- Passes the blow of an arriving carrier from a stop's steel frame into the wooden board round it.
- Distances are from the stop's centre line, along the bar.
- The frame's two flanges stand at 32 to 34 mm each side, with 10.3 mm square holes.
- The board's flat bearing walls run from 42 to 63 mm each side; beyond that the notches are rounded, to 70 mm. The core is MDF.
- Load: 2,500 N, square to the bar and level, half through each flange.
- The pressed rocker lands on the bar's upper edge, 28.5 mm each side of centre, with up to 500 N in all. A spring leg rests there too.
- It has to slide in from the side at assembly.
- Yearly need: 1,000. Dry indoor use.

The square holes and flat walls ask for a square bar, and 10 mm bright S235 slides through with 0.3 mm to spare. Each flange pushes 1,250 N at 33 mm, and the board answers at 52.5 mm on average: 1,250 × 19.5 / 167 mm³ = 146 MPa, against a yield of 235. A round 10 mm bar would reach 248 MPa and touch the core along a line.

A length of 126 mm uses all of the flat wall and stops where the notches begin to round. That gives 21 mm of bearing at each end, or 2,500 / (2 × 21 × 10) = 6 MPa on the MDF.

There is nothing to machine. The bar is sawn, deburred so that it enters the holes, and zinc-plated.

The part in CadQuery (millimetres):

```python
"""Thrust bar."""

import cadquery as cq

BAR = 10
BAR_L = 126

result = cq.Workplane("XY").box(BAR, BAR_L, BAR)
```
